This is the middle housing of a 60 mm servo motor. It holds the stator and joins the two end housings. Positions are from its front face and the motor axis, with y up.

- Steel stator ring: 55.06 to 55.09 outside, from 8 to 36 mm; it must not turn under 1.91 N m, warm or cold.
- Ring board behind it: 51.6 across, up to 41.4 mm.
- Front spigot 54.98 × 5 and rear spigot 50.98 × 4.2, each with an O-ring of 1.2 cord; joint faces 47.5 apart.
- Four M3 bolts pass through at (26, 16) and each quarter turn on. A 3 mm dowel sits 3.5 deep in each end at (26, -16).
- Lead block on top: flat seat 29.9 above the axis, from 31 mm back; M2 screws at x = ±10, 41.5 back; four 1.5 mm cores enter 42.2 back.
- M5 cap heads, 8.5 across, pass along the corners at (±24.75, ±24.75).
- Stay inside a 60 mm square; IP67; 50,000 a year.

The stator must stay put without screws, so the frame is shrunk on. A 55 H6 bore leaves it 0.04 to 0.09 mm tight, and heating aluminium to 180 °C opens it by about 0.19 mm for assembly.

At this volume it is die-cast in A380, with 0.6° of draft outside, then bored and milled. The bore steps down from 55 to 53 to 51 mm and is cast round two cores: one forms the first two sizes and pulls out from the front, the other forms the 51 mm bore, which is cast widening toward the rear, and pulls out there. The first step, at 36 mm, stops the stator; the 53 mm room clears the ring board; the 51 mm bore takes the rear spigot. Short lead-ins at both ends protect the O-rings.

The corners are cut back 9.7 mm along the whole length, which clears the M5 heads and leaves ridges for the 3.4 mm bolt holes. On top, a milled pad carries the lead block. Its window is a slot of 8.6 × 3.4 mm for the four cores in a row. The M2 threads are blind, with over half a millimetre of metal left below them, so they do not leak.

CAD program (FreeCAD, mm):

```python
"""Frame."""

import math
import FreeCAD as App
import Part
from FreeCAD import Vector

SIDE = 60
FRAME_FRONT = 9.5
FRAME_REAR = 57
STACK_FRONT, STACK_L = 17.5, 28
STACK_REAR = STACK_FRONT + STACK_L
RELIEF, RELIEF_R, RIDGE_R = 9.7, 4.5, 3
BODY_DRAFT = 0.6
TIE_AT = (26, 16)  # and each quarter turn from there
TIE_HOLE = 3.4
DOWEL_AT = (26, -16)
DOWEL_IN = 3.5
DOWEL_SEAT = 2.98
REAR_SPIGOT_L = 4.2
SPIGOT_LAND = 0.5
SEMS = {2: (0.4, 3.5, 1.3, 4.3, 0.5, 0.3), 3: (0.5, 5.5, 2, 6, 0.7, 0.5)}
FRAME_L, FRAME_SIDE = FRAME_REAR - FRAME_FRONT, 59.7
STATOR_SEAT, RING_ROOM, REAR_SEAT = 55, 53, 51  # its three bores, from the front
PAD_FRONT, PAD_W, PAD_H = 40.5, 33, 29.9
WINDOW_AT, WINDOW_W, WINDOW_L = 51.7, 8.6, 3.4
PAD_THREAD = 3.7
POTTING_END = FRAME_REAR - REAR_SPIGOT_L - 0.2
BLOCK_SCREW = (10, 10.5)


def polar(r, angle):
    return r * math.cos(math.radians(angle)), r * math.sin(math.radians(angle))


def turned(point, angle):
    return polar(math.hypot(*point), math.degrees(math.atan2(point[1], point[0])) + angle)


def tan(angle):
    return math.tan(math.radians(angle))


TIES = [turned(TIE_AT, 90 * k) for k in range(4)]
BLOCK_SCREWS = [(s * BLOCK_SCREW[0], BLOCK_SCREW[1]) for s in (-1, 1)]
PAD = Vector(0, PAD_H, PAD_FRONT - FRAME_FRONT)  # on the frame; the lead block stands here
WINDOW_Y = WINDOW_AT - PAD_FRONT
SHOULDER = STACK_REAR - FRAME_FRONT
RING_ROOM_END = POTTING_END - FRAME_FRONT
FRAME_BORE = [(STATOR_SEAT / 2 + 0.3, 0), (STATOR_SEAT / 2, SPIGOT_LAND), (STATOR_SEAT / 2, SHOULDER), (RING_ROOM / 2, SHOULDER), (RING_ROOM / 2, RING_ROOM_END),
              (REAR_SEAT / 2, RING_ROOM_END), (REAR_SEAT / 2, FRAME_L - SPIGOT_LAND), (REAR_SEAT / 2 + 0.3, FRAME_L)]


def bore_section(contour, past=2):
    """All that lies inside a bored contour, running on past both ends."""
    (r0, z0), (r1, z1) = contour[0], contour[-1]
    return [(0, z0 - past), (r0, z0 - past), *contour, (r1, z1 + past), (0, z1 + past)]


def tapped(d, depth):
    """The section of a blind tapped hole below z = 0: countersink, thread, a pitch and a half more of core, drill point."""
    pitch = SEMS[d][0]
    core, end = (d - pitch) / 2, depth + 1.5 * pitch + 0.1
    return [(0, 0), (d / 2 + 0.15, 0), (d / 2, -0.15), (d / 2, -depth), (core, -depth), (core, -end), (0, -end - core * tan(20))]


def blind(d, depth, chamfer=0.3):
    return [(0, 0), (d / 2 + chamfer, 0), (d / 2, -chamfer), (d / 2, -depth), (0, -depth - d / 2 * tan(20))]


def revolved(points, at=Vector(0, 0, 0), up=Vector(0, 0, 1)):
    """A solid of revolution from points (radius, z), stood at a point with its z axis along up."""
    outline = [Vector(r, 0, z) for r, z in points]
    tool = Part.Face(Part.makePolygon(outline + outline[:1])).revolve(Vector(0, 0, 0), Vector(0, 0, 1), 360)
    tool.Placement = App.Placement(at, App.Rotation(Vector(0, 0, 1), up))
    return tool


def body_outline(side, z):
    """The square with a relief for a bolt head at each corner."""
    inset = (SIDE - side) / 2
    a, b = side / 2, SIDE / 2 - RELIEF - inset
    relief_r, ridge_r = RELIEF_R + inset, RIDGE_R - inset
    relief_mid = b + relief_r * (1 - math.sqrt(0.5))
    ridge_mid = ridge_r * (1 - math.sqrt(0.5))
    corner = [(a, b - ridge_r), (a - ridge_mid, b - ridge_mid), (a - ridge_r, b),
              (b + relief_r, b), (relief_mid, relief_mid), (b, b + relief_r),
              (b, a - ridge_r), (b - ridge_mid, a - ridge_mid), (b - ridge_r, a)]
    edges = []
    for k in range(4):
        p = [Vector(*turned(point, 90 * k), z) for point in corner]
        p.append(Vector(*turned(corner[0], 90 * (k + 1)), z))
        for i in (0, 3, 6):
            edges.append(Part.Arc(p[i], p[i + 1], p[i + 2]).toShape())
            edges.append(Part.LineSegment(p[i + 2], p[i + 3]).toShape())
    return Part.Wire(edges)


def pad_outline(inset, y):
    """The pad's rectangle at a height y, drawn in at the sides and the front."""
    x, front = PAD_W / 2 - inset, PAD.z + inset
    return Part.makePolygon([Vector(-x, y, front), Vector(x, y, front), Vector(x, y, FRAME_L), Vector(-x, y, FRAME_L), Vector(-x, y, front)])


def window():
    """A slot through the pad into the bore."""
    x, r, z = (WINDOW_W - WINDOW_L) / 2, WINDOW_L / 2, PAD.z + WINDOW_Y
    outline = Part.Wire([
        Part.LineSegment(Vector(-x, PAD_H, z - r), Vector(x, PAD_H, z - r)).toShape(),
        Part.Arc(Vector(x, PAD_H, z - r), Vector(x + r, PAD_H, z), Vector(x, PAD_H, z + r)).toShape(),
        Part.LineSegment(Vector(x, PAD_H, z + r), Vector(-x, PAD_H, z + r)).toShape(),
        Part.Arc(Vector(-x, PAD_H, z + r), Vector(-x - r, PAD_H, z), Vector(-x, PAD_H, z - r)).toShape(),
    ])
    return Part.Face(outline).extrude(Vector(0, -6, 0))


body = Part.makeLoft([body_outline(FRAME_SIDE, 0), body_outline(FRAME_SIDE - 2 * FRAME_L * tan(BODY_DRAFT), FRAME_L)], True, True)
pad = Part.makeLoft([pad_outline(0, PAD_H - 1), pad_outline(tan(3), PAD_H)], True, True)
frame = body.fuse(pad).removeSplitter()

frame = frame.cut(revolved(bore_section(FRAME_BORE)))
for x, y in TIES:
    frame = frame.cut(Part.makeCylinder(TIE_HOLE / 2, FRAME_L + 2, Vector(x, y, -1)))
dowel_hole = blind(DOWEL_SEAT, DOWEL_IN + 1, 0.2)
frame = frame.cut(revolved(dowel_hole, Vector(*DOWEL_AT, 0), Vector(0, 0, -1)))
frame = frame.cut(revolved(dowel_hole, Vector(*DOWEL_AT, FRAME_L)))
frame = frame.cut(window())
for x, y in BLOCK_SCREWS:
    frame = frame.cut(revolved(tapped(2, PAD_THREAD), PAD + Vector(-x, 0, y), Vector(0, 1, 0)))

result = frame
Part.show(result)
```
